A mower's cutting deck is raised by shafts that swing through 84°, each outer end turning on a steel journal of 19.8 mm in this bearing. From the inner face of the frame, the journal passes a box tube 30 mm wide with 2 mm walls, which can be bored to suit, and then a 4 mm outer wall with a hole of 25 mm; the shaft's end, 25 mm across, stands 2.6 mm inside that inner face and needs 0.6 mm of end play. An actuator that stalls puts 1,500 N on it, movement is slow and rare, grass juice and dust get in, grease is allowed, and 2,000 are needed a year.

Slow swinging under load, with dirt about, suits a greased bush of phosphor bronze on steel. It is turned complete from bar in one set-up.

The body is 34 long, so it supports the journal through the box tube and the outer wall. Pressure is then 1,500 / (20 × 34) = 2.2 MPa, low for bronze. An outside diameter of 24.07 presses into seats of 24 in the tube's two walls and passes the outer wall's 25 hole without touching, so the tube alone sets its line.

The bore is 20. Pressing in can close it by 0.07 at most, which leaves at least 0.13 of play on the journal.

A flange of 32, 2 thick, rests on the tube's inner face. The shaft's end runs against it, and 2.6 less 2 leaves the 0.6 of end play. The far end has chamfers of 0.5, to start the press fit and lead the journal.

The part in CadQuery (millimetres):

```python
"""Pivot bush."""

import cadquery as cq

PLATE = 4
LEAD_IN = 0.5  # chamfer at the mouths of bores and the ends of spigots
WALL_IN = 292
WALL_OUT = WALL_IN + PLATE
TUBE_W = 30
RAIL_IN = WALL_IN - TUBE_W
PIVOT_D = 20
BUSH_D, BUSH_FLANGE_D, BUSH_FLANGE = 24, 32, 2
BUSH_FIT, BUSH_L = BUSH_D + 0.07, WALL_OUT - RAIL_IN

bush = (
    cq.Workplane("XY")
    .circle(BUSH_FIT / 2)
    .extrude(BUSH_L)
    .faces("<Z")
    .workplane()
    .circle(BUSH_FLANGE_D / 2)
    .extrude(BUSH_FLANGE)
    .faces(">Z")
    .workplane()
    .hole(PIVOT_D)
    .faces(">Z")
    .edges()
    .chamfer(LEAD_IN)
)

result = bush
```
